Needed: 3,000 rear covers a year for a drone's twin camera. The cover closes the housing, and it is also what the camera hangs by. Origin in the middle of the camera, y up, mm.

- The housing's rear face is 33 wide, from y -21 up to y 15 at the sides, with an arched top at y 22; corners R3.
- It is fixed by M1.6 cap screws, with heads 1.6 high, at (±14, 13) and (±14, -18.5).
- A flat plastic cradle lies against the cover's outside. Two M2 screws come through it at (±8.5, -1.5) and must find thread here.
- Soft pads, 4.5 × 8.5 at y 9 and 12 × 12 at y -11, press on the cover's inside and bring it heat.
- Rubber lead sleeves are squeezed under its edge, so the inside must be flat.
- The camera weighs about 50 g and sees 4.5 g of acceleration. Every gram sits at the nose.

The cradle lies flat on the outside, so no screw head may stand out. That sets the thickness: a head of 1.6 mm sinks into a 1.7 mm counterbore, and 1.3 mm of metal stays under it. The plate is therefore 3 mm thick, in 6061-T6, which also spreads the pads' heat.

The rest needn't be that heavy. Two pockets from outside, 22 × 17 and 22 × 15 mm and 2 mm deep, leave a 1 mm skin behind the pads, and the inside stays flat for pads and sleeves. Between them a 6 mm band keeps its full thickness, so the two M2 holes are threaded 3 mm deep. They carry only 0.05 × 44 = 2.2 N.

The outline is the housing's own, so the edges run flush. It is milled from the outside first, with all its holes and pockets, then turned over and faced.

The part in build123d (millimetres):

```python
"""Camera back."""

import functools
from build123d import *

UP = (Align.CENTER, Align.CENTER, Align.MIN)
SIDES = (-1, 1)
M16_CLEAR = 1.8
CAM_W, CAM_FOOT, CAM_SHOULDER, CAM_TOP, CAM_R = 33, -21, 15, 22, 3
BACK_T = 3
BACK_POCKET = 2
CAM_SCREWS = [(s * 14, y) for y in (-18.5, 13) for s in SIDES]
CAM_MOUNTS = [(s * 8.5, -1.5) for s in SIDES]
COVER_SINK = (3.3, 1.7)  # counterbore for an M1.6 head


@functools.cache
def camera_outline():
    with BuildSketch() as outline:
        with BuildLine():
            Polyline((-CAM_W / 2, CAM_SHOULDER), (-CAM_W / 2, CAM_FOOT), (CAM_W / 2, CAM_FOOT), (CAM_W / 2, CAM_SHOULDER))
            ThreePointArc((CAM_W / 2, CAM_SHOULDER), (0, CAM_TOP), (-CAM_W / 2, CAM_SHOULDER))
        make_face()
        fillet(outline.vertices(), CAM_R)
    return outline.sketch


@functools.cache
def back_pockets():
    """They lighten the cover"""
    with BuildSketch() as pockets:
        for y, high in ((10.5, 17), (-11.5, 15)):
            with Locations((0, y)):
                RectangleRounded(22, high, 3.5)
    return pockets.sketch


outline, pockets = camera_outline(), back_pockets()
with BuildPart() as back:
    extrude(outline, BACK_T)
    extrude(pockets, BACK_POCKET, mode=Mode.SUBTRACT)
    with Locations(*CAM_SCREWS):
        Cylinder(M16_CLEAR / 2, BACK_T, align=UP, mode=Mode.SUBTRACT)
        Cylinder(COVER_SINK[0] / 2, COVER_SINK[1], align=UP, mode=Mode.SUBTRACT)
    with Locations(*CAM_MOUNTS):
        Cylinder(1, BACK_T, align=UP, mode=Mode.SUBTRACT)

result = back.part
```
